Our mower charges through two metal strips on its left flank, which slide against the station's sprung contacts. Design the part that holds and insulates them.

Datum: mower's middle plane (x), drive axle, ground; mm.

- Strips: 54 long, 4.8 wide, 0.8 thick, with a leg at each end pointing inward. Their legs start at the plane x 201, with the flats 0.8 outside it. They are centred 48 ahead at height 217 and 31 behind at height 226, both rising 6.5° toward the tail. The legs reach 9 inward. Barbs are staked out of them from 2.15 inside that plane.
- Shell: its flank leans, at x 188 to 192 here. Above a crease, which rises from height 208 at 93 ahead to 229 at 82 behind, its shoulder slopes in to the deck. Two screw pads lie at x 196: 55 ahead at height 205, and 39 behind at height 216, for 2.9 mm screws.
- Wires join the front strip's rear leg and the rear strip's front leg. Their connectors, 3.4 × 7.2, grip the last 5.5 of the leg and pass through 9 mm holes in the flank.

Keep inside x 213, the mower's widest line. Rain and sun. One per mower, 20,000 yearly.

Two live strips in the rain need distance and an insulator that lasts outdoors. I use ASA, injection moulded and drawn straight off its outer face. The strips' facing ends are 25 mm apart, with plain plastic between them.

The carrier is a hollow cap on the flank. Its outer face is flat at x 201, as the strips need, while its back is cut to the leaning shell with a gap of 0.2 mm. The top wall is kept low for that: with its back edge 2.2 mm higher, it would stand up to 2 mm above the shell's shoulder from about 25 mm ahead of the axle to its tail end, and rain off the deck would run in onto the legs. So from the bevel to its back edge, 26 mm further in, it rises only 2.3 mm at 10 ahead and 2.8 mm at the tail. That leaves 5° of draft, and the shell's cut leaves the wall about 1.2 mm thick at its thinnest. Filling the gap from below instead would make the wall over 4 mm thick at the tail, with sink marks on top, and a lip at the back edge alone wouldn't draw. At the face the wall can't come down: the upper barb of the rear strip's rear leg has only 0.4 mm of room under it. The space inside takes the legs and the front of the wire connectors.

The face is 2 mm thick, so the barbs, which start at 2.15 mm, lock just behind it. The legs pass through slots of 1.0 × 4.9 mm, close enough to keep the strips straight.

Bosses stand on the shell's two pads and take the contacts' push. The screw heads' seats lie 3 mm below the face, so the 2.4 mm heads stay 0.6 mm under it, clear of the sliding contacts. The outer edges are bevelled, so that a contact meets a slope and not a corner.

The model, in FreeCAD:

```python
"""Contact carrier."""

import math
import FreeCAD as App
import Part
from FreeCAD import Vector

SIDES = (1, -1)  # the ends of a strip: toward the tail, toward the nose
SMALL_CLEAR = 3.3
FOOT = 36
DECK = [(-200, 228, 3), (-120, 238, 3), (-40, 241, 3), (50, 234, 6), (150, 219, 15), (250, 201, 25), (320, 184, 23), (370, 164, 15), (405, 145, 6), (440, 120, 0)]  # ahead, height in the middle, drop 150 to the side
FLANK_WIDTH, FLANK_AT, FLANK_LEAN, FLANK_RADIUS = 204, (120, 48), 0.075, 4200
HULL = dict(
    places=dict(
        foot1=(130, 435, FOOT), foot2=(184, 381, FOOT), foot3=(200, 352, FOOT), foot4=(214, 235, FOOT), foot5=(None, 135, FOOT), foot7=(None, -146, FOOT), foot8=(101, -186, FOOT), foot9=(85, -178, FOOT),
        toe1=(129, 434, 57), toe2=(183, 380, 55), toe3=(199, 351, 54), toe4=(213, 235, 49),
        knee1=(122, 422, 65), knee2=(173, 373, 64), knee3=(188, 346, 63), knee4=(None, 235, 57), knee5=(None, 135, 48),
        ledge1=(121, 415, 124), ledge2=(168, 370, 127), ledge3=(183, 344, 130), ledge4=(None, 235, 138),
        band1=(118, 404, 131), band2=(161, 365, 133), band3=(177, 341, 135),
        brow1=(112, 394), brow2=(152, 360), brow3=(168, 336), brow4=(191, 235, 163), brow5=(None, 178, 164), brow6=(None, 154, 172),
        waist5=(None, 175, 135), waist7=(None, -130, 108),
        side6=(None, 93, 208), side7=(None, -82, 229), bevel6=(184, 91, 218), bevel7=(173, -78), bevel8=(84, -116),
        tail8=(87, -124, 226), root8=(100, -165, 133), root9=(84, -165, 142), lip8=(100, -182, 126), lip9=(84, -173, 137),
        deck3=(126, 322), scoop4=(154, 243), scoop5=(138, 180), scoop6=(144, 108), dip5=(146, 184, 181), dip6=(148, 164, 188)),
    bows={"foot1 foot1'": (0, 448, FOOT), "toe1 toe1'": (0, 447, 62), "knee1 knee1'": (0, 434, 68), "ledge1 ledge1'": (0, 427, 124), "band1 band1'": (0, 415, 129), "brow1 brow1'": (0, 405),
          "foot1 foot2": (159, 410, FOOT), "toe1 toe2": (158, 409, 56), "knee1 knee2": (149, 399, 64), "ledge1 ledge2": (146, 394, 125), "band1 band2": (142, 387, 132), "brow1 brow2": (134, 379),
          "foot2 foot3": (194, 367, FOOT), "toe2 toe3": (193, 366, 54), "knee2 knee3": (182, 360, 63), "ledge2 ledge3": (177, 358, 128), "band2 band3": (171, 354, 134), "brow2 brow3": (162, 349),
          "foot3 foot4": (210, 294, FOOT), "toe3 toe4": (209, 294, 52), "knee3 knee4": (197, 291, 60), "ledge3 ledge4": (192, 290, 134), "band3 ledge4": (189, 289, 137), "brow3 brow4": (183, 286, 160),
          "foot4 foot5": (212, 185, FOOT), "toe4 knee5": (211, 185, 47), "brow5 brow6": (None, 166, 166), "dip5 dip6": (147, 174, 183),
          "side6 side7": (None, 5, 221), "bevel6 bevel7": (180, 6, 231), "bevel7 bevel8": (130, -101), "bevel8 bevel8'": (0, -123), "side7 tail8": (138, -108, 227), "tail8 tail8'": (0, -131, 225),
          "waist7 root8": (148, -151, 120), "waist7 lip8": (150, -160, 113), "foot7 foot8": (151, -169, FOOT), "root9 root9'": (0, -169, 142), "lip9 lip9'": (0, -177, 137), "foot9 foot9'": (0, -182, FOOT),
          "tail8 root8": (94, -147, 180), "tail8 root9": (85, -147, 184), "scoop6 dip6": (146, 137, 205), "scoop6 bevel8": (124, -4)},
    across=["foot1 toe1", "toe1 knee1", "knee1 ledge1", "ledge1 band1", "band1 brow1", "brow1 deck3", "deck3 scoop4", "scoop4 scoop5", "scoop5 scoop6", "scoop6 bevel8", "bevel8 tail8", "tail8 root9", "root9 lip9", "lip9 foot9"],
    both=["foot1 foot2 toe2 toe1", "foot2 foot3 toe3 toe2", "foot3 foot4 toe4 toe3", "foot4 foot5 knee5 toe4", "toe1 toe2 knee2 knee1", "toe2 toe3 knee3 knee2", "toe3 toe4 knee4 knee3", "knee4 toe4 knee5",
          "knee1 knee2 ledge2 ledge1", "knee2 knee3 ledge3 ledge2", "knee3 knee4 ledge4 ledge3", "ledge1 ledge2 band2 band1", "ledge2 ledge3 band3 band2", "band3 ledge3 ledge4",
          "band1 band2 brow2 brow1", "band2 band3 brow3 brow2", "band3 ledge4 brow4 brow3", "knee4 knee5 waist5 ledge4", "ledge4 waist5 brow5 brow4", "brow5 brow6 waist5",
          "foot5 foot7 waist7 knee5", "knee5 waist7 side7 side6", "waist5 knee5 side6 brow6", "brow1 brow2 deck3", "brow2 brow3 deck3", "brow3 brow4 scoop4 deck3",
          "brow4 brow5 dip5 scoop4", "dip5 scoop5 scoop4", "dip5 dip6 scoop5", "scoop5 dip6 scoop6", "brow5 brow6 dip6 dip5", "brow6 bevel6 scoop6 dip6", "side6 bevel6 brow6",
          "bevel6 bevel7 bevel8 scoop6", "side6 side7 bevel7 bevel6", "side7 tail8 bevel8 bevel7", "waist7 root8 tail8 side7", "root8 root9 tail8",
          "lip8 root8 waist7", "lip8 lip9 root9 root8", "foot7 foot8 lip8 waist7", "foot8 foot9 lip9 lip8"],
    foot="foot1 foot2 foot3 foot4 foot5 foot7 foot8 foot9")
CARRIER = [(172, [(90, 223), (10, 233.3), (-63, 238.8), (-69, 223), (-49, 200), (12, 204.5), (66, 188), (88, 203)]),  # low enough on top for the wall to reach the shell's shoulder
           (198, [(86, 219), (10, 231), (-61, 236), (-65, 223), (-46, 204), (12, 208), (62, 194), (84, 206)]),
           (201, [(82, 216), (10, 228), (-59, 233), (-62, 223), (-44, 209), (12, 212), (60, 199), (81, 207)])]
CARRIER_X, CARRIER_SEAT = CARRIER[-1][0], 196
CARRIER_SCREWS = [(55, 205), (-39, 216)]
STRIPS, STRIP_TILT = [(48, 217), (-31, 226)], 6.5
STRIP_LENGTH = 54
STRIP_WIDTH = 4.8
STRIP_SHEET = 0.8
ACROSS = App.Rotation(Vector(0, 1, 0), Vector(0, 0, 1), Vector(1, 0, 0))  # x along y, y up, z to the side


def slope(degrees):
    return math.tan(math.radians(degrees))


def place(across, ahead, z=0.0):
    return Vector(across, -ahead, z)


def contour(points, z, inset=0.0):
    """A closed outline at height z, moved inward by inset."""
    points = [Vector(x, y, z) for x, y in points]
    if sum(a.cross(b).z for a, b in zip(points, points[1:] + points[:1])) < 0:
        points.reverse()
    corners = []
    for a, p, b in zip(points[-1:] + points, points, points[1:] + points[:1]):
        u, v = (p - a).normalize(), (b - p).normalize()
        corners.append(p + Vector(0, 0, 1).cross(u + v) * (inset / (1 + u.dot(v))))
    return Part.makePolygon(corners + corners[:1])


def deck(x, y):
    """Height of the deck: a smooth curve through the rows of DECK, crowned across."""
    k = min(max(sum(row[0] <= -y for row in DECK) - 1, 1), len(DECK) - 3)
    before, a, b, after = (Vector(*row) for row in DECK[k - 1:k + 3])
    run = b.x - a.x
    t, lead, trail = (-y - a.x) / run, (b - before) * (run / (b.x - before.x)), (after - a) * (run / (after.x - a.x))
    row = a * ((1 + 2 * t) * (1 - t) ** 2) + lead * (t * (1 - t) ** 2) + b * (t * t * (3 - 2 * t)) + trail * (t * t * (t - 1))
    return row.y - row.z * (x / 150) ** 2


def flank(y, z):
    """Half width of the side wall, which leans in and is bowed along the mower."""
    return FLANK_WIDTH - FLANK_LEAN * (z - FLANK_AT[1]) - (y + FLANK_AT[0]) ** 2 / (2 * FLANK_RADIUS)


def settled(p, places):
    """The point, put on the deck or on the flank if all these places lie there."""
    if all(len(q) == 2 for q in places):
        return Vector(p.x, p.y, deck(p.x, p.y))
    return Vector(math.copysign(flank(p.y, p.z), p.x), p.y, p.z) if all(q[0] is None for q in places) else p


def spot(q, side=1):
    return settled(Vector(side * (1 if q[0] is None else q[0]), -q[1], q[-1]), [q])


def other(name):
    """A name with a prime is the same place on the right side."""
    return name.rstrip("'") if name.endswith("'") else name + "'"


def crease(net, a, b):
    """Four evenly spaced points of the crease from a to b, which passes through its bow."""
    places = [net["places"][n.rstrip("'")] for n in (a, b)]
    p, q = (spot(where, -1 if n.endswith("'") else 1) for where, n in zip(places, (a, b)))
    keys = [(f"{a} {b}", 1), (f"{b} {a}", 1), (f"{other(a)} {other(b)}", -1), (f"{other(b)} {other(a)}", -1)]
    bow = next((spot(net["bows"][key], side) - (p + q) * 0.5 for key, side in keys if key in net["bows"]), Vector())
    return [settled(p + (q - p) * t + bow * (4 * t * (1 - t)), places) for t in (0, 1 / 3, 2 / 3, 1)]


def poles(a, b, c, d):
    """Control points of the cubic through four evenly spaced points."""
    return [a, (a * -5 + b * 18 - c * 9 + d * 2) * (1 / 6), (a * 2 - b * 9 + c * 18 - d * 5) * (1 / 6), d]


def patch(grid):
    surface = Part.BezierSurface()
    surface.increase(3, 3)
    for i, column in enumerate(zip(*(poles(*row) for row in grid)), 1):
        for j, p in enumerate(poles(*column), 1):
            surface.setPole(i, j, p)
    return surface.toShape()


def curve(points):
    bezier = Part.BezierCurve()
    bezier.setPoles(poles(*points))
    return bezier.toShape()


def label(p):
    return tuple(round(v + 1e-4, 2) for v in (p.x, p.y, p.z))


def facets(net):
    """A net's facets as grids of 4 x 4 points, and for each point its way inward for 1 mm of wall."""
    grids, normals = [], {}
    corners = [[a, b, other(b), other(a)] for a, b in map(str.split, net["across"])]
    corners += [f.split() for f in net["both"]] + [[other(n) for n in f.split()] for f in net["both"]]
    for names in corners:
        a, b, c, d = (*names, names[2])[:4]
        low, high, left, right = crease(net, a, b), crease(net, d, c), crease(net, a, d), crease(net, b, c)
        blend = lambda i, t: low[i] * (1 - t) + high[i] * t
        inner = lambda i, j: blend(i, j / 3) + (left[j] - blend(0, j / 3)) * (1 - i / 3) + (right[j] - blend(3, j / 3)) * (i / 3)
        places = [net["places"][n.rstrip("'")] for n in names]
        grid = [low, *([left[j], settled(inner(1, j), places), settled(inner(2, j), places), right[j]] for j in (1, 2)), high]
        face = patch(grid)
        outward = math.copysign(1, face.normalAt(0.5, 0.5).z)
        for j, row in enumerate(grid):
            for i, p in enumerate(row):
                normals.setdefault(label(p), []).append(face.normalAt(0.05 + 0.3 * j, 0.05 + 0.3 * i) * outward)
        grids.append(grid)
    inward = {}
    for key, around in normals.items():
        way = Vector()
        for _ in range(12):
            way = way + sum((n * (-1 - way.dot(n)) for n in around), Vector()) * (1 / len(around))
        inward[key] = way
    return grids, inward


def skin(net, depth=0.0):
    """The solid under a net, depth inside its outer face. Its flat foot sinks by the depth, so that a room runs out below."""
    grids, inward = facets(net)
    names = net["foot"].split()
    names += [other(n) for n in reversed(names)]
    rim = [crease(net, a, b) for a, b in zip(names, names[1:] + names[:1])]
    flat = {label(p) for points in rim for p in points}

    def sunk(p):
        way = inward[label(p)]
        if label(p) in flat:
            return p + Vector(way.x, way.y, -1) * min(depth, 5)
        return p + way * depth

    foot = Part.Face(Part.Wire([curve([sunk(p) for p in points]) for points in rim]))
    return Part.makeSolid(Part.makeShell([foot] + [patch([[sunk(p) for p in row] for row in grid]) for grid in grids]))


def strip_places():
    return [App.Placement(place(CARRIER_X, f, z), ACROSS * App.Rotation(Vector(0, 0, 1), STRIP_TILT)) for f, z in STRIPS]


def carrier_form(wall=0.0):
    outlines = [contour([(-f, z) for f, z in points], x - wall * (1, 0.6, 1)[k], wall * (1, 1, 0.4)[k]) for k, (x, points) in enumerate(CARRIER)]
    return Part.makeLoft(outlines, True, True).transformed(App.Placement(Vector(), ACROSS).toMatrix())


def carrier_bosses():
    length = CARRIER_X + 1 - CARRIER_SEAT
    inside = carrier_form(1)
    return [Part.makeCone(9.6 / 2, 9.6 / 2 + length * slope(1), length, place(CARRIER_SEAT, f, z), Vector(1, 0, 0)).common(inside) for f, z in CARRIER_SCREWS]


def carrier_holes():
    thick, wide = STRIP_SHEET + 0.2, STRIP_WIDTH + 0.1
    holes = [Part.makeBox(thick, wide, 12, Vector(s * (STRIP_LENGTH - STRIP_SHEET) / 2 - thick / 2, -wide / 2, -8)).transformed(where.toMatrix()) for where in strip_places() for s in SIDES]
    for f, z in CARRIER_SCREWS:
        shank = Part.makeCylinder(SMALL_CLEAR / 2, 5, place(CARRIER_SEAT - 1, f, z), Vector(1, 0, 0))
        head = Part.makeCone(3.1, 3.3, 7, place(CARRIER_SEAT + 2, f, z), Vector(1, 0, 0))
        holes.append(shank.fuse(head))
    return holes


carrier = carrier_form().cut(carrier_form(2))
carrier = carrier.fuse(carrier_bosses())
carrier = carrier.cut(skin(HULL, -0.2))
carrier = carrier.cut(Part.makeBox(2 * 186, 200, 62, Vector(-186, -110, 150)))
carrier = carrier.cut(carrier_holes())

result = carrier
Part.show(result)
```
